Students join the frame of a pool robot by hand with this connector, and pull it apart again after the course. It holds two pieces side by side, each 7.8 mm thick with 0.2 mm between them, through 4.9 mm holes in line; each hole has counterbores 6.2 mm across and 0.8 mm deep at both faces, except in the motor housings, where the far end opens into a room that reaches 2.85 mm from the hole's axis. The worst joint loads it with 28 N in shear, it must not rattle or stand out of the pieces, and at ten a boat we need 100,000 a year, for use under water.

A connector that snaps in and out many times wants a springy plastic, so I mould it in acetal. It is 15.8 mm long, flush with both outer faces. A 6 mm collar, 1.4 mm thick, lies in the two inner counterbores and stops it halfway.

Each end is a 4.8 mm tube, split by a slot 1.4 mm wide and 6.3 mm long. Its barbs reach 2.75 mm from the axis, so each half closes by 0.3 mm to pass the hole. That strains the root by a little over 2 %, which acetal bears repeatedly. The barbs' return ramp is 45 degrees, so a pull of about 20 N should free them; this is to be tested.

Four ridges on a 4.98 mm circle are 0.08 mm tight in the hole and stop the rattle. The tube's 10.8 mm² carries 28 N at 2.6 MPa, so the hollow form costs no needed strength.

The model, in FreeCAD:

```python
"""Friction pin."""

import math
import FreeCAD as App
import Part
from FreeCAD import Vector

PITCH = 8
PLAY = 0.2  # between neighbours on the grid, and in running fits
CBORE_DEPTH = 0.8
DRAFT = 0.6
SLOPE = math.tan(math.radians(DRAFT))
PIN_D, PIN_BORE, PIN_RIDGE_D, PIN_RIDGE_R = 4.8, 3.2, 4.98, 0.4
PIN_COLLAR_D, PIN_COLLAR_L = 6, 1.4
EASY_BARB = (0.35, 45)
BARB_LAND = 0.1
PIN_SLOT_W, PIN_SLOT_L, PIN_RIDGE_AT = 1.4, 6.3, 0.8
HALF_PIN_L = PITCH - PLAY / 2


def barb(floor, end, height, ramp):
    """Two crescents that catch a counterbore's floor; they pass the hole when the pin's halves close."""
    r, run = PIN_D / 2, 1 / math.tan(math.radians(ramp))
    crest = floor + (height - 0.05) * run
    profile = Part.makePolygon([
        Vector(0, 0, crest - 2 * height * run),
        Vector(0, r - 2 * height, crest - 2 * height * run),
        Vector(0, r, crest),
        Vector(0, r, crest + BARB_LAND),
        Vector(0, r - height - 0.05, end),
        Vector(0, 0, end),
        Vector(0, 0, crest - 2 * height * run),
    ])
    disc = Part.Face(profile).revolve(Vector(0, 0, 0), Vector(0, 0, 1), 360)
    crescents = disc.translated(Vector(-height, 0, 0)).fuse(disc.translated(Vector(height, 0, 0)))
    return crescents.removeSplitter()


def pin_end(length, catch):
    """A hollow, ridged shank along z, split and barbed at its end."""
    # the seam lies along +y, where the slot opens, clear of the barbs
    shank = Part.makeCylinder(PIN_D / 2, length).rotated(Vector(0, 0, 0), Vector(0, 0, 1), 90)
    shank = shank.fuse(barb(length - CBORE_DEPTH, length, *catch)).removeSplitter()
    ridge = Part.makeCylinder(
        PIN_RIDGE_R,
        length - PIN_RIDGE_AT - CBORE_DEPTH / 2,
        Vector(PIN_RIDGE_D / 2 - PIN_RIDGE_R, 0, PIN_RIDGE_AT),
    )
    ridges = [ridge.rotated(Vector(0, 0, 0), Vector(0, 0, 1), angle) for angle in (45, 135, 225, 315)]
    shank = shank.multiFuse(ridges).removeSplitter()
    shank = shank.cut(Part.makeCone(PIN_BORE / 2 - length * SLOPE, PIN_BORE / 2, length))
    slot = Part.makeBox(PIN_SLOT_W, 2 * PIN_D, PIN_SLOT_L, Vector(-PIN_SLOT_W / 2, -PIN_D, length - PIN_SLOT_L))
    return shank.cut(slot).removeSplitter()


length = HALF_PIN_L

base = Vector(0, 0, -PIN_COLLAR_L / 2)
pin = Part.makeCylinder(PIN_COLLAR_D / 2, PIN_COLLAR_L, base)
pin = pin.cut(Part.makeCylinder(PIN_D / 2 - 0.4, PIN_COLLAR_L, base))
pin = pin.fuse(pin_end(HALF_PIN_L, EASY_BARB)).removeSplitter()
pin = pin.fuse(pin_end(length, EASY_BARB).rotated(Vector(0, 0, 0), Vector(1, 0, 0), 180)).removeSplitter()

result = pin
Part.show(result)
```
